Design the block that carries a driverless truck's two charging contacts, 24 V and 60 A. Each contact is a copper plate, 150 x 30 x 5 mm; they lie parallel, 28 mm above and below the block's centre. Each is held by two M6 screws, 50 mm either side of the middle, inside 12 mm brass sleeves that are cut to suit and clamp metal to metal. The block sits on a steel housing, 180 x 156 mm, with a window of 128 x 84 mm. Four M6 cap screws into the truck's frame, with 18 mm washers, 1.6 thick, hold it at (±76, ±64); their heads may not stand proud. A flat tool laid across the face must not touch the plates. It may be up to 60 mm thick. Sand dust, indoors; 120 a year.

Acetal insulates, takes up little water and mills cleanly. One block per truck doesn't pay for a mould, so it is milled from plate, 180 x 156 x 20 mm.

Each copper plate lies in its own groove, 160 x 32 mm and 8 mm deep. Its face is then 3 mm below the block's, and a flat tool laid across touches only plastic. Between the grooves stands a 24 mm land. Under them 12 mm of floor remains, and 12.2 mm holes let the brass sleeves through. The sleeves take the screws' clamping, so the plastic can creep without loosening a contact.

The fixing screws sit in 19 mm counterbores, 8 mm deep: washer and head together need 7.6. At least 10 mm of acetal separates these heads from the grooves.

CAD program (OpenSCAD, mm):

```openscad
// Charger insulator, drawn lying on its back: y runs up the truck's side, z points outward, and z = 0 rests on the housing.

$fn = 96;

CHARGER_L = 180;
CHARGER_H = 156;
INSULATOR_T = 20;
CONTACT_L = 150;
CONTACT_W = 30;
CONTACT_Z = 28;
CONTACT_SCREW = 50;
CONTACT_GROOVE = 8;
CHARGER_SCREW = [76, 64];
SLEEVE_D = 12;
CLEAR_M6 = 6.6;  // ISO 273, medium
eps = 0.01;


module rect(u0, u1, v0, v1, r) {
    translate([u0 + r, v0 + r])
        offset(r = r)
            square([u1 - u0 - 2 * r, v1 - v0 - 2 * r]);
}


// Holes along z, open at the top: right through, or down to start.
module drill(d, spots, start = -eps) {
    for (spot = spots)
        translate([spot[0], spot[1], start])
            cylinder(d = d, h = INSULATOR_T + eps - start);
}


function grid(us, vs) = [for (u = us, v = vs) [u, v]];

charger_screws = grid([-CHARGER_SCREW[0], CHARGER_SCREW[0]], [-CHARGER_SCREW[1], CHARGER_SCREW[1]]);
contact_screws = grid([-CONTACT_SCREW, CONTACT_SCREW], [-CONTACT_Z, CONTACT_Z]);


module contact_grooves() {
    for (z = [-CONTACT_Z, CONTACT_Z])
        rect(-CONTACT_L / 2 - 5, CONTACT_L / 2 + 5, z - CONTACT_W / 2 - 1, z + CONTACT_W / 2 + 1, 7);
}


module insulator() {
    difference() {
        translate([-CHARGER_L / 2, -CHARGER_H / 2, 0])
            cube([CHARGER_L, CHARGER_H, INSULATOR_T]);
        translate([0, 0, INSULATOR_T - CONTACT_GROOVE])
            linear_extrude(CONTACT_GROOVE + eps)
                contact_grooves();
        drill(CLEAR_M6, charger_screws);
        drill(SLEEVE_D + 0.2, contact_screws);
        drill(19, charger_screws, start = INSULATOR_T - 8);
    }
}


insulator();
```
